An air drill drives our handheld rubber extruder. Its nose is 40 mm across and 31 mm long, but the housing's socket is 47 mm inside. Please design the piece that fills the space; we need 1,200 a year.

Take the drill's shoulder, where the nose begins, as zero. The socket's end must sit at 6 mm. The socket is slit, and a clamp band lies round it from 8.5 to 34.5 mm, closed by one bolt with 5 kN. That squeeze has to reach the nose: the drill gives 16 N m when it stalls, and it mustn't turn in its seat.

Inside the socket there is free room up to 50 mm, apart from a 20 mm coupling on the axis. Every three months a fitter takes drill and filler piece out to clean the screw. Expect oil mist and about 60 °C.

The clamp's force has to pass through this piece to the drill, so it must close easily. It is a steel sleeve, 40.04 mm inside and 46.96 mm outside, with one 2 mm slit along its whole length.

Without the slit it would not grip. Closing a whole ring by the 0.04 mm of play strains it 0.1%, or about 205 MPa. Over 3.46 × 25 mm of section that takes 18 kN, and the bolt has 5.

With the slit, the squeeze is about 2π × 5 kN = 31 kN. At a friction of 0.1 and 20 mm radius it holds 63 N m, less what the stiffness of socket and sleeve takes. The drill stalls at 16.

A flange 6 mm long and 55 mm across sets the distance between shoulder and socket, and stops the sleeve from sliding in. With it the sleeve is as long as the nose.

It is turned from hollow bar in free-cutting steel, which leaves little to bore out, and zinc plated against rust.

The model, in build123d:

```python
"""Sleeve."""

from build123d import *

DRILL_X = 150
HOUSING_X = 156
CHAMBER_D = 47
SLIT_W = 2
NOSE_D = 40
NOSE_L = 31
SLEEVE_FLANGE_D, SLEEVE_FLANGE_L, SLEEVE_PLAY = 55, HOUSING_X - DRILL_X, 0.04

inner, outer, flange = (NOSE_D + SLEEVE_PLAY) / 2, (CHAMBER_D - SLEEVE_PLAY) / 2, SLEEVE_FLANGE_D / 2
with BuildPart() as sleeve:
    with BuildSketch():
        Polygon((0, inner), (NOSE_L, inner), (NOSE_L, outer - 0.5), (NOSE_L - 0.5, outer), (SLEEVE_FLANGE_L, outer), (SLEEVE_FLANGE_L, flange - 0.5),
                (SLEEVE_FLANGE_L - 0.5, flange), (0, flange), align=None)
    revolve(axis=Axis.X)
    with BuildSketch(Plane.YZ):  # slit
        Rectangle(SLIT_W, SLEEVE_FLANGE_D, align=(Align.CENTER, Align.MAX))
    extrude(amount=NOSE_L, mode=Mode.SUBTRACT)

result = sleeve.part
```
